The front cover of a reception robot's left shin, shaped like a flared trouser leg, hides a steel column, a battery and a sensor.

Datum: floor, robot's mid-plane; x to its left, y rearward.

- Column: 30 mm square with 4 mm corners, centre x 79, y -3. M4 screws come from behind through 4.5 mm sleeves in it at z 235 and 322, and stand 12 mm out of its front.
- Shoe top: z 133, from x 36 to 178, forward to y -151. The cover hangs over it.
- Thigh cover above: seam at z 345 at y -23, dropping forward.
- Knee cap, bonded on: x 68 to 130, z 276 to 386.
- Floor sensor: 8 x 8 x 12 mm case, looking forward 50 degrees from vertical through a 7 mm window at x 102, y -83.5, z 288; case front 11 mm behind the window.
- Ankle disc: 47.8 mm spigot at x 189, y 6, z 183, half in the rear cover. Its rim holds a bright ring, 86 mm across, on the covers.
- Glossy white, unpainted; tools open straight. 400 a year.

A large, glossy, double-curved cover with bosses inside points to white ABS from a polished mould. The wall is 2.5 mm, and the seam follows the leg's widest line, so both covers pull straight off.

The hem flares to 164 mm wide and ends at z 134 at the sides, 1 mm above the shoe. Two bosses with brass M4 inserts stand against the column's front. Ribs beside them form saddles that reach 6 mm round the tube, 30.3 mm wide at the bottom and opening by 4 degrees a side. Past the tube's rounded corners that leaves 0.4 mm of play a side, and the screws have only 0.25 mm in their sleeves, so the screws, not the tube, locate the cover sideways.

The sensor's aim matters more than its looks. A pocket moulded behind the knee has a floor sloping at the beam's angle, and the case is simply glued down on it. The knee cap lies in a recess 0.8 mm deep, inside a sunken band of 0.4 mm. At the ankle the wall swells to a flat seat with half of the disc's hole.

CAD program (FreeCAD, mm):

```python
"""Left shin front."""

import math
import FreeCAD as App
import Part
from FreeCAD import Vector

WALL = 2.5
DRAFT, SHUT = 0.7, 4  # degrees: on all that lies along a mould's pull, and on the edges of notches, where steel shuts on steel
SEAM = 0.4  # gap between two shells
RECESS = 0.8  # depth of the knee cap's seat; the band round it is half as deep
BOND = 0.1  # glue line
FAR, DEEP = 400, 170  # beyond every shell; beyond its crown
HEM_Z = 134
LEG_ROWS = [(HEM_Z - 1, 25, 189, -162, 133, (2.5, 2.3), 6), (155, 29, 187, -133, 122, (2.3, 2.2), 6), (177, 34, 183, -110, 109, (2.2, 2.1), 6), (215, 44, 174, -88, 90, (2.1, 2), 5), (251, 50, 163, -81, 73, 2.1, -2),
            (289, 53, 154, -79, 57, 2.2, -14), (336, 50, 151, -79, 45, 2.2, -23), (383, 43, 150, -79, 40, 2.2, -22), (429, 34, 151, -76, 40, 2.2, -18), (476, 24, 151, -69, 42, 2.2, -12),
            (526, 14, 149, -62, 48, 2.2, -4), (570, 9, 145, -60, 56, 2.2, 2), (612, 8, 139, -58, 62, 2.2, 6), (644, 10, 133, -54, 62, 2.2, 8)]
KNEE_LINE = [(-200, 286), (-23, 345), (200, 329)]  # seam between thigh and shin: it drops toward the cap
KNEE_CAP = [(98, 386), (119, 377), (130, 345), (127, 305), (116, 283), (102, 276), (86, 283), (72, 305), (68, 340), (76, 374)]
KNEE_SURROUND = 3.5
KNEE_DOT = (102, 288)
ANKLE = (189, 6, 183)  # middle of the ankle ring's seat
ANKLE_FLARE = [(14, 1, 8, 54, 57), (34, -9, 22, 56, 76), (60, -15, 36, 50, 92)]  # the seat runs out into the shin: depth, y, rise, half width, half height
ANKLE_D = 86
TRIM_HOLE = 48  # takes the ankle disc's spigot
FLOOR_EYE, FLOOR_TILT, FLOOR_LENS_Y, FLOOR_SEAT = (6, 2, 8, 12), 50, -83.5, 11  # lens, its length, case, its depth; tilt from the vertical; the middle of the window, and the case's front behind it
COLUMN_X = 79
COLUMN_Y = -3
TUBE = 30
SHIN_SCREW_Z = (235, 322)
BOSS_WALL, RIB = 2, 1.2  # wall of bosses and towers; a rib at its tip
INSERT = (5, 8)  # brass insert M4
X, Y, Z = Vector(1, 0, 0), Vector(0, 1, 0), Vector(0, 0, 1)
UPRIGHT = App.Placement(Vector(0, 0, 0), App.Rotation(Vector(1, 1, 1), -120))  # rows rise along z


def closed_spline(points, first, last):
    """A periodic cubic through points at even parameters, with these tangents at the first and the last of them."""
    a, b = [first], [0]
    for i in range(1, len(points) - 1):
        b.append(1 / (4 - b[-1]))
        a.append(((points[i + 1] - points[i - 1]) * 3 - a[-1]) * b[-1])
    slopes = [last]
    for u, v in zip(a[::-1], b[::-1]):
        slopes.append(u - slopes[-1] * v)
    slopes = slopes[::-1]
    third = 1 / 3
    poles = [points[0] - first * third, points[0] + first * third]
    for i in range(1, len(points) - 1):
        poles.append(points[i] * 2 - points[i + 1] + (slopes[i] * 2 + slopes[i + 1]) * third)
    poles += [points[-1] - last * third, points[-1] + last * third]
    mults = [2] + [1] * (len(points) - 2) + [2, 2]
    curve = Part.BSplineCurve()
    curve.buildFromPolesMultsKnots(poles, mults, [float(k) for k in range(len(points) + 1)], True, 3)
    return curve


def section(x, y0, y1, z0, z1, n, mid):
    """The closed outline across X at x: y0 to y1 wide at mid, z0 to z1 high. n (above, below): 2 is an ellipse, 3 is full."""
    y, half, points = (y0 + y1) / 2, (y1 - y0) / 2, []
    for way, high, power in ((1, z1 - mid, n[0]), (-1, z0 - mid, n[1])):
        turns = [k * math.pi / 400 for k in range(401)]
        fine = [Vector(x, y + way * half * math.copysign(abs(math.cos(t)) ** (2 / power), math.cos(t)), mid + high * abs(math.sin(t)) ** (2 / power)) for t in turns]
        run = [0]
        for a, b in zip(fine, fine[1:]):
            run.append(run[-1] + (b - a).Length)
        i = 0
        for k in range(12):
            s = run[-1] * k / 12
            while run[i + 1] <= s:
                i += 1
            points.append(fine[i] + (fine[i + 1] - fine[i]) * ((s - run[i]) / (run[i + 1] - run[i])))
    ends = [(points[k + 1] - points[k - 1]) * 0.5 for k in (6, 5)]  # it closes square, so that both sides are alike
    return Part.Wire([closed_spline(points[6:] + points[:6], *ends).toShape()])


def even(rows):
    """Rows at even steps, on curves that pass through the given ones and never overshoot them."""
    flat = [(*r[:5], *(r[5] if isinstance(r[5], tuple) else (r[5], r[5])), r[6]) for r in rows]
    steps = [math.hypot(b[0] - a[0], max(abs(v - u) for u, v in zip(a[1:5], b[1:5]))) for a, b in zip(flat, flat[1:])]
    rates = [[(v - u) / h for u, v in zip(a, b)] for a, b, h in zip(flat, flat[1:], steps)]
    slopes = [rates[0], *([2 * p * q / (p + q) if p * q > 0 else 0 for p, q in zip(a, b)] for a, b in zip(rates, rates[1:])), rates[-1]]
    out, count = [], min(2 * len(rows) - 1, 29)
    for i in range(count):
        s, k = i * sum(steps) / (count - 1), 0
        while k < len(steps) - 1 and s > steps[k]:
            s, k = s - steps[k], k + 1
        t, h = s / steps[k], steps[k]
        r = [(1 + 2 * t) * (1 - t) ** 2 * a + t * (1 - t) ** 2 * h * p + t * t * (3 - 2 * t) * b + t * t * (t - 1) * h * q for a, b, p, q in zip(flat[k], flat[k + 1], slopes[k], slopes[k + 1])]
        out.append((*r[:5], (r[5], r[6]), r[7]))
    return out


def body(rows, wall=0, past=0.3):
    """A smooth solid through rows. With wall, the same so much under its skin: it runs past each open end."""
    near = [(rows[max(k - 1, 0)], rows[min(k + 1, len(rows) - 1)]) for k in range(len(rows))]
    rows = [(r[0], *(r[i] + wall * math.hypot(1, (b[i] - a[i]) / (b[0] - a[0])) * (1 if i % 2 else -1) for i in range(1, 5)), *r[5:]) for r, (a, b) in zip(rows, near)]
    if wall:
        rows[0] = (rows[0][0] - past, *rows[0][1:])
        rows[-1] = (rows[-1][0] + past, *rows[-1][1:])
    solid = Part.makeLoft([section(*r) for r in even(rows)], True, False, False, 8)
    solid.Placement = UPRIGHT
    return solid


def lean(depth, draft=DRAFT):
    return abs(depth) * math.tan(math.radians(draft))


def bar(x, z, reach, draft, full):
    """A bar along Y between these limits of x and z. It is true at y = full, and narrows away from there; with negative draft it widens."""
    outlines = []
    for y in sorted({*reach, min(max(full, min(reach)), max(reach))}):
        by = lean(y - full, draft)
        x0, x1, z0, z1 = x[0] + by, x[1] - by, z[0] + by, z[1] - by
        outlines.append(Part.makePolygon([Vector(x0, y, z0), Vector(x1, y, z0), Vector(x1, y, z1), Vector(x0, y, z1)], True))
    return Part.makeLoft(outlines, True, True)


def prism(points):
    """A bar along X through an outline (y, z)."""
    outline = Part.makePolygon([Vector(-FAR, y, z) for y, z in points], True)
    return Part.Face(outline).extrude(X * (2 * FAR))


def oval(points, grow, reach):
    """A bar toward the front through a smooth closed outline (x, z), which runs clockwise."""
    outline = shifted([points[-1], *points, points[0]], grow)[1:-1]
    curve = Part.BSplineCurve()
    curve.interpolate([Vector(x, -reach[0], z) for x, z in outline], PeriodicFlag=True)
    return Part.Face(Part.Wire([curve.toShape()])).extrude(Y * (reach[0] - reach[1]))


def shifted(points, by):
    """The same curve, so much to its left."""
    out = []
    for k, (x, z) in enumerate(points):
        a, b = points[max(k - 1, 0)], points[min(k + 1, len(points) - 1)]
        run = math.hypot(b[0] - a[0], b[1] - a[1])
        out.append((x - by * (b[1] - a[1]) / run, z + by * (b[0] - a[0]) / run))
    return out


def pin(d, start, end, x, z, draft=DRAFT):
    """A round bar toward the front with draft: d across at start, wider toward end."""
    cone = Part.makeCone(d / 2, d / 2 + lean(end - start, draft), abs(end - start))
    cone.Placement = App.Placement(Vector(x, start, z), App.Rotation(X, 90))
    return cone


def about(middle, wide):
    return middle - wide / 2, middle + wide / 2


def leg_half(gap=SEAM / 2):
    """All that lies before the leg's side seam."""
    line = [(r[6] - gap, r[0]) for r in LEG_ROWS]
    line = [(line[0][0], 90), *line, (line[-1][0], 690)]
    points = [Vector(-FAR, y, z) for y, z in line]
    curve = Part.BSplineCurve()
    curve.interpolate(points)
    rest = Part.makePolygon([points[-1], Vector(-FAR, -FAR, line[-1][1]), Vector(-FAR, -FAR, line[0][1]), points[0]])
    return Part.Face(Part.Wire([curve.toShape()] + rest.Edges)).extrude(X * (2 * FAR))


def leg_fixings(half, heights, room):
    """A long screw goes through the tube into a boss of the front half. A saddle on each sets it on the tube."""
    face = COLUMN_Y - TUBE / 2
    notch = bar(about(COLUMN_X, TUBE + 0.3), (0, 2 * FAR), (face, COLUMN_Y), -SHUT, face)
    features = []
    for z in heights:
        features.append(pin(INSERT[0] + 2 * BOSS_WALL, face, -DEEP, COLUMN_X, z))
        features.append(bar(about(COLUMN_X, TUBE + 10), about(z, RIB), (face + 6, -DEEP), -0.55, face + 6).cut(notch))
    features = features[0].multiFuse(features[1:]).removeSplitter()
    half = half.fuse(features.common(body(LEG_ROWS, WALL - 1)))  # they end inside the shell's wall

    # 5 across as far as the screw grips, then with draft down to the wall
    step = face - 14
    for z in heights:
        hole = Part.makeCylinder(INSERT[0] / 2, face - step)
        hole.Placement = App.Placement(Vector(COLUMN_X, face, z), App.Rotation(X, 90))
        deep = pin(INSERT[0], step, -90, COLUMN_X, z, -0.5)
        half = half.cut(hole.fuse(deep).common(room))
    return half


def knee_side(gap=SEAM / 2):
    """All that lies below the knee's seam."""
    (front, _), _, (back, _) = KNEE_LINE
    return prism([(y, z - gap) for y, z in KNEE_LINE] + [(back, 0), (front, 0)])


def knee_seat():
    return [oval(KNEE_CAP, grow, (40, 120)).cut(body(LEG_ROWS, deep)) for grow, deep in ((KNEE_SURROUND, RECESS / 2), (0.3, RECESS))]


def ankle_flare(wall):
    x, y, z = ANKLE
    rows = [(wall - 1, y, 0, ANKLE_D / 2 + 1 - wall, ANKLE_D / 2 + 1 - wall), *[(*row[:3], row[3] - 1.6 * wall, row[4] - 1.8 * wall) for row in ANKLE_FLARE]]
    outlines = []
    for under, mid, up, wide, high in rows:
        middle = Vector(x - under, mid, z + up)
        ellipse = Part.Ellipse(middle + Z * (high + 0.1), middle - Y * wide, middle)
        outlines.append(Part.Wire([ellipse.toShape()]))
    flare = Part.makeLoft(outlines, True, False, False, 8)
    return flare.common(bar((0, x - wall), (0, FAR), (-FAR, FAR), DRAFT, y))


def ankle_hole():
    x, y, z = ANKLE
    return Part.makeCylinder(TRIM_HOLE / 2, FAR - (x - 8), Vector(x - 8, y, z), X)


def floor_seat():
    """Where the front of a floor sensor's case lies, z along its beam."""
    window = App.Placement(Vector(KNEE_DOT[0], FLOOR_LENS_Y, KNEE_DOT[1]), App.Rotation(X, 180 - FLOOR_TILT))
    return window * App.Placement(Vector(0, 0, -FLOOR_SEAT), App.Rotation())


def floor_pocket(wall):
    """A pocket behind the knee cap, on whose sloping floor the sensor lies."""
    _, _, case, deep = FLOOR_EYE
    low, high = [floor_seat().multVec(Vector(0, -case / 2 - BOND - wall, z)) for z in (FLOOR_SEAT + 4, -deep - wall)]
    top = KNEE_DOT[1] + 25 + wall
    side = prism([(low.y, low.z), (high.y, high.z), (high.y, top), (low.y, top + 1)])
    return side.common(bar(about(KNEE_DOT[0], case + 0.4 + 2 * wall), (0, FAR), (high.y + 1, -DEEP), -1, high.y + 1))


def shin_shell(inside):
    room = inside.fuse(ankle_flare(WALL)).cut(floor_pocket(BOSS_WALL))
    shin = body(LEG_ROWS).fuse(ankle_flare(0))
    shin = shin.common(knee_side())
    shin = shin.common(bar((0, FAR), (HEM_Z, FAR), (-FAR, FAR), DRAFT, ANKLE[1]))
    return shin.cut(room).cut(ankle_hole())


def shin_half():
    inside = body(LEG_ROWS, WALL)
    half = shin_shell(inside).common(leg_half())
    half = leg_fixings(half, SHIN_SCREW_Z, inside)
    half = half.cut(floor_pocket(0))
    half = half.cut(Part.makeBox(FLOOR_EYE[2], 20, 11.5, Vector(KNEE_DOT[0] - FLOOR_EYE[2] / 2, -70, KNEE_DOT[1] + 12.5)))  # and the way for its plug
    for step in knee_seat():
        half = half.cut(step)
    return half


result = shin_half()
Part.show(result)
```
